- A screw actuator raises and lowers the track carriage of a stair-climbing wheelchair by turning a cross tube. Two of these levers, one each side of the actuator's eye, pass its force to the tube.
- Datum: the tube's axis. The tube is 40 in diameter with a 5 wall.
- Actuator pin: 10 in diameter, parallel to the tube, 70.7 from its axis.
- Actuator eye: 20 wide and 22 across; leave 20.6 between the levers.
- Load: 8 kN on the pair at the actuator's limit, at worst square to the lever, in both directions.
- The tube turns through 77.5 degrees.
- Exposed to spray from the wheels. 600 pieces a year.

Each lever takes 4 kN in its own plane, which suits a flat plate on edge. I use 4 mm S235, laser-cut, threaded over the tube through a 40.3 hole and welded all round. A lug butted against the tube would have only a short seam.

The outline tapers from a 27 mm radius round the tube to 12 mm at the pin. At the tube's edge it is about 46 mm deep: 4,000 N × 50.6 mm / 1,450 mm³ = 140 MPa, so S235 is enough. The pin bears at 4,000 / (10 × 4) = 100 MPa.

The 10.2 pin hole is drilled through both levers in line after welding. Weld distortion then can't set the two holes out of line. After that the tube and its levers are painted, because bare S235 would rust in the spray.

The model, in FreeCAD:

```python
"""Lift lever, as it is after welding and drilling; the laser cuts it without the pin hole."""

import math

import FreeCAD as App
import Part
from FreeCAD import Vector

BOSS_D = 40
LUG_T = 4
LUG_R = 12
PIN_HOLE = 10.2
LIFT_LEVER = (-10, 70)


def polar(r, angle, about=(0, 0)):
    return Vector(about[0] + r * math.cos(math.radians(angle)), about[1] + r * math.sin(math.radians(angle)), 0)


def heading(a, b):
    return math.degrees(math.atan2(b[1] - a[1], b[0] - a[0]))


def hull(*circles):
    """What a band round these circles (x, y, radius) takes in; they are listed anticlockwise."""
    pairs = list(zip(circles, circles[1:] + circles[:1]))
    normals = [heading(a, b) - math.degrees(math.acos((a[2] - b[2]) / math.dist(a[:2], b[:2]))) for a, b in pairs]
    edges = []
    for (a, b), n, m in zip(pairs, normals, normals[1:] + normals[:1]):
        edges.append(Part.LineSegment(polar(a[2], n, a), polar(b[2], n, b)).toShape())
        edges.append(Part.Arc(polar(b[2], n, b), polar(b[2], n + (m - n) % 360 / 2, b), polar(b[2], m, b)).toShape())
    return Part.Face(Part.Wire(edges))


def holes(d, *centres):
    return [Part.makeCylinder(d / 2, LUG_T + 2, Vector(x, y, -1)) for x, y in centres]


reach = math.hypot(*LIFT_LEVER)
collar_d = BOSS_D

part = hull((0, 0, collar_d / 2 + 7), (reach, 0, LUG_R)).extrude(Vector(0, 0, LUG_T))
part = part.cut(holes(collar_d + 0.3, (0, 0)) + holes(PIN_HOLE, (reach, 0)))

result = part
Part.show(result)
```
